Water gets into a drone's hollow arm through its open hinge. Stop it before it reaches the electronics, but let the motor's wires through: two power wires of about 5.3 mm and a signal cable of about 3.4 mm. They arrive with plugs already fitted, too big for a snug hole, and the buyer lays them in himself. Some frames wait in store without wires and should be tight then too.

The seal sits in a round 37 mm bore and is pushed in from the dry end against a step, which is our datum. The step is formed by two flats, 31 mm apart, in the bore beyond. A screw's tip stands 2 mm into the bore, midway between the flats and 12 mm from the step on the dry side, so stay within 10 mm of the step. The screw is driven after the bung is in. 12,000 a year.

A closed hole can't take a wire with its plug on, so every hole needs a slit to the rim. The tube itself then squeezes the slits shut: the bung is 38 mm across at its crest, in a 37 mm bore.

- Three holes lie on a 13.5 mm radius: two of 4.8 mm and one of 3 mm. Each is a little under its wire, so the rubber grips.
- The holes stop 0.8 mm short of the wet face, and the slits 4 mm short. The skin under the holes and the whole rim under the slits keep an unwired arm shut. The tapered nose first touches the bore 1.8 mm from the wet face, so if the slits went as deep as the holes, water would get round the skin's edge into the lowest 1 mm of each slit, and on through its hole. Stopped at 4 mm, they leave 2.2 mm of unbroken rim pressed against the bore. The buyer cuts only what he needs: for each wire the skin under its hole, and the rim under its slit.
- The bung is 8 mm long, clear of the screw's tip, and its wet face bears on the step.
- It goes in with one hole opposite the screw. A power wire reaches 16.15 mm from the axis and would rub on a flat, which stands at 15.5 mm; turned like this, it clears the flats by 1.2 mm and stays away from the screw. To lay wires in later, the buyer takes the screw out before he draws the bung.

It is compression moulded in EPDM between two plates that part at the crest. Pins form the holes and thin blades the 0.6 mm slits. The rim leans by 3 degrees, so that the blades close on it without scraping.

The model, in CadQuery:

```python
"""Wire bung. Shuts the inner tube. The buyer cuts each slit through and lays the motor's wires in from the rim, with their plugs on; the tube
squeezes the slits shut. Between here and the hinge the wires have 200 mm in which to lie slack for the fold. Origin on its outer face."""

import math
import cadquery as cq

DRAFT = 1.0  # walls and bosses of mouldings
SHUT_OFF = 3  # edges along which a mould's core shuts on its cavity
SKIN = 0.8
TUBE_D, TUBE_WALL = 40, 1.5
BUNG_LENGTH, BUNG_NOSE, BUNG_CREST, BUNG_RIB = 8, 2.5, 6.5, 0.5
BUNG_PORTS, BUNG_PORT_R, BUNG_SLIT = (4.8, 4.8, 3), 13.5, 0.6  # for two power wires and the signal cable
BUNG_SLIT_FLOOR = 4  # height at which the slits stop; the whole rim below them seals against the bore


def lean(length, draft=DRAFT):
    """How far a drafted wall moves sideways over that length."""
    return abs(length) * math.tan(math.radians(draft))


def bung_ports():
    """A hole for each wire, slit to the rim; the holes stop at the skin, and the slits higher, above a whole rim."""
    ports = (
        cq.Workplane("XY")
        .workplane(offset=BUNG_SLIT_FLOOR)
        .polarArray(BUNG_PORT_R, 0, 360, len(BUNG_PORTS))
        .rect(TUBE_D / 2 - BUNG_PORT_R, BUNG_SLIT, centered=(False, True))
        .extrude(BUNG_LENGTH)
    )
    for i, d in enumerate(BUNG_PORTS):
        angle = 2 * math.pi * i / len(BUNG_PORTS)
        hole = (
            cq.Workplane("XY")
            .workplane(offset=SKIN)
            .moveTo(BUNG_PORT_R * math.cos(angle), BUNG_PORT_R * math.sin(angle))
            .circle(d / 2)
            .extrude(BUNG_LENGTH)
        )
        ports = ports.union(hole)
    return ports


def bung_blank():
    r, crest = TUBE_D / 2 - TUBE_WALL, TUBE_D / 2 - TUBE_WALL + BUNG_RIB
    return (
        cq.Workplane("XZ")
        .polyline([(0, 0), (r - 0.8, 0), (crest - lean(BUNG_CREST - BUNG_NOSE, SHUT_OFF), BUNG_NOSE), (crest, BUNG_CREST), (r - 0.2, BUNG_LENGTH),
                   (0, BUNG_LENGTH)])
        .close()
        .revolve(360, (0, 0, 0), (0, 1, 0))
    )


result = bung_blank().cut(bung_ports())
```
